Each wheel of a pipe crawler turns on a short shaft that passes from the closed drive bay into dirty water. Positions are millimetres outward from the crawler's centre plane.

- Inner bearing, bore 4: 1 to 5. Outer bearing, bore 8: 18 to 23, slid on from outside.
- Gear or spacer 7.5 to 11.3, pulley 11.3 to 16.7: bore 6, keyways for one 2 × 2 × 8 key.
- Loose belt flange, bore 8: 16.7 to 18.
- Rubber lip seal for an 8 mm shaft: 23.2 to 27.2, with grit about. A V-ring turns with the shaft outside it.
- Wheel hub: 6 mm hexagon bore, 30.5 to 34.5, with a 90° countersink inside. An M4 × 8 screw holds it, head seated at 36.
- Torque 0.55 N m at most; 24 N on the tyre at 33.
- 1,200 a year.

Wear under the lip seal settles the material. 420 stainless resists water and can be hardened, so the seal's track is induction hardened to 54 HRC and ground. Strength is ample. The keyseat leaves 4.8 mm of shaft, where 0.55 N m gives about 25 MPa.

Diameters step up from the inside: 4 mm journal, 6 mm seat, then 7.98 mm. Gear and pulley slide on from the inner end against the shoulder at 16.7 mm, and a circlip groove closes the stack. The 7.98 mm length lets flange and outer bearing slide over the seal's track after the belt is on.

At the wheel, a short 90° cone centres the hub and takes the screw's clamping force, while a hexagon 5.96 mm across flats carries the torque. The shaft ends at 34.2 mm, short of the hub's outer face, so the M4 screw pulls the hub onto the cone and not against the shaft's end.

The part in build123d (millimetres):

```python
"""Axle. z = 0 lies in the crawler's centre plane."""

from build123d import *

PITCH = {2.5: 0.45, 3: 0.5, 4: 0.7, 5: 0.8, 6: 1, 12: 1, 16: 1.5}  # by major diameter
RUN_OUT = 2  # pitches of plain core hole under a blind thread
LEAD = 0.3  # lead-in chamfers and broken edges
RIB_X = 5
INNER_BEARING = (4, 9, 4)  # 684: bore, outside, width
AXLE_START_X = 1.3
GEAR_X = 7.5
SHOULDER_X = 16.7
AXLE_END_X = 34.2
SEAT_SHAFT_D, SEAT_PLAY = 6, 0.02  # seat of bevel and pulley
JOURNAL_OVER = 0.005  # k5 journal for the inner bearing
TRACK_D = 7.98  # the wheel bearing slides over the seal's track after the belt, and is held by a retainer that lets go under a puller
CLIP_GROOVE_D = 5.7
CLIP_GROOVE_W = 0.8
KEY_W = 2
KEY_L = 8
KEY_X = 11.7
KEYSEAT_DEPTH = 1.2
HEX_AF, HEX_PLAY, AXLE_THREAD = 6, 0.04, 7.3  # wheel seat, tapped for ISO 4762 M4 x 8
HEX_BLANK_D, HEX_LEAD = 7, 0.8  # the tip's lead runs in under the flats
CONE_L = (TRACK_D - HEX_BLANK_D) / 2  # the hub's countersink finds the axle, and then seats on this 90 degree cone
FACE_X = 36
DISC_T = 1.52
DISC_X = FACE_X - DISC_T
HUB_WEB = 4
HUB_X = DISC_X - HUB_WEB
BASE = (Align.CENTER, Align.CENTER, Align.MIN)
UNDER = (Align.CENTER, Align.CENTER, Align.MAX)


def bore(d, depth):
    """A hole that goes down from each current location."""
    Cylinder(d / 2, depth, align=UNDER, mode=Mode.SUBTRACT)


def tapped(d, depth):
    """A blind thread and the core hole under it."""
    bore(d, depth)
    bore(d - PITCH[d], depth + RUN_OUT * PITCH[d])


with BuildPart() as axle:
    for d, start, end in ((INNER_BEARING[0] + JOURNAL_OVER, AXLE_START_X, RIB_X), (SEAT_SHAFT_D - SEAT_PLAY, RIB_X, SHOULDER_X), (TRACK_D, SHOULDER_X, HUB_X)):
        with Locations((0, 0, start)):
            Cylinder(d / 2, end - start, align=BASE)
    rims = axle.edges().filter_by(GeomType.CIRCLE).group_by(Axis.Z)
    chamfer(rims[0] + rims[1].sort_by(SortBy.RADIUS)[-1:], LEAD)
    with Locations((0, 0, HUB_X)):
        Cone(TRACK_D / 2, HEX_BLANK_D / 2, CONE_L, align=BASE)
        Cylinder(HEX_BLANK_D / 2, AXLE_END_X - HUB_X, align=BASE)
    chamfer(axle.edges().group_by(Axis.Z)[-1], HEX_LEAD)
    with BuildSketch(Plane.XY.offset(HUB_X + CONE_L)):
        Circle(HEX_BLANK_D)
        RegularPolygon((HEX_AF - HEX_PLAY) / 2, 6, major_radius=False, mode=Mode.SUBTRACT)
    extrude(amount=AXLE_END_X - HUB_X, mode=Mode.SUBTRACT)
    with BuildSketch(Plane.XY.offset(GEAR_X)):
        Circle(SEAT_SHAFT_D)
        Circle(CLIP_GROOVE_D / 2, mode=Mode.SUBTRACT)
    extrude(amount=-CLIP_GROOVE_W, mode=Mode.SUBTRACT)
    with BuildSketch(Plane.YZ.offset(SEAT_SHAFT_D / 2)):
        with Locations((0, KEY_X)):
            SlotOverall(KEY_L, KEY_W, rotation=90)
    extrude(amount=-KEYSEAT_DEPTH, mode=Mode.SUBTRACT)
    with Locations((0, 0, AXLE_END_X)):
        tapped(4, AXLE_THREAD)

result = axle.part
```
